- Each power supply has two power semiconductors that need cooling without a fan. One design serves both: 200,000 a year.
- Datum: board face, below the middle of the device's back. x follows the rising air, +y points to the device, z away from the board.
- Device: insulated TO-220, 10.2 mm wide, its back on y = 0 from z = 6.2 to 22.1. An M3 × 8 screw at z = 18.8 passes through 4.1 mm of tab and washers.
- Board: two solder pins, ∅2 mm, at x = ±11, y = −2, stand 4 mm above its face and carry the assembly.
- Room: x = ±16, y = 0 to −11, z = 0 to 30 mm.
- Heat: 1.6 W from the hotter device, in a case that stands in 50 °C air.

Air moves along x only, so the fins must too. That makes the part a constant section: extruded 6063-T6, sawn to 30 mm, then drilled, tapped and anodised black so that it radiates. At 200,000 a year one die serves both devices.

- **Plate:** 4 mm thick and 27.2 mm high, which backs the whole tab. The screw has 8 − 4.1 = 3.9 mm left for its thread, so its tip stays inside the plate. The pin holes leave (4 − 1.97) / 2 = 1 mm of metal on each side.
- **Fins:** six, 3 mm long and 1.2 mm thick, at 5.2 mm pitch. They add about half to the plate's surface. The screw hole lies midway between two of them, so drill and tap come out in a clear gap.
- **Pin holes:** 1.97 mm for a press fit, 5 mm deep for the 4 mm that enters.

With about 2,700 mm² clear of the device and board, at 10 W/m²K, 1.6 W gives a rise of some 59 K over the air around it. That is an estimate for a heat run to confirm.

The model, in CadQuery:

```python
"""Heat sink."""

import cadquery as cq

sink_l, sink_t = 30, 4
fins, fin_t, fin_l, fin_r, fin_pitch = 6, 1.2, 3, 0.4, 5.2
sink_h = (fins - 1) * fin_pitch + fin_t
sink_screw_z = 3.5 * fin_pitch + fin_t / 2
sink_pin_d, sink_pin_depth, sink_pin_pitch = 2, 4, 22
sink_pins = [(s * sink_pin_pitch / 2, -sink_t / 2) for s in (-1, 1)]

fin_row = (
    cq.Workplane("YZ", origin=(0, -sink_t - fin_l / 2, sink_h / 2))
    .rarray(1, fin_pitch, 1, fins)
    .rect(fin_l, fin_t)
    .extrude(sink_l / 2, both=True)
)
screw_hole = (
    cq.Workplane("XZ", origin=(0, 0, sink_screw_z))
    .circle(3 / 2)  # M3, for the TO-220 tab
    .extrude(sink_t, both=True)
)
pin_holes = (
    cq.Workplane("XY")
    .pushPoints(sink_pins)
    .circle(sink_pin_d / 2 - 0.015)  # the pin's knurl isn't drawn
    .extrude(sink_pin_depth + 1)
)

sink = (
    cq.Workplane("YZ", origin=(0, -sink_t / 2, sink_h / 2))
    .rect(sink_t, sink_h)
    .extrude(sink_l / 2, both=True)
    .union(fin_row)
    .edges("|X")
    .fillet(fin_r)
    .cut(screw_hole)
    .cut(pin_holes)
)

result = sink
```
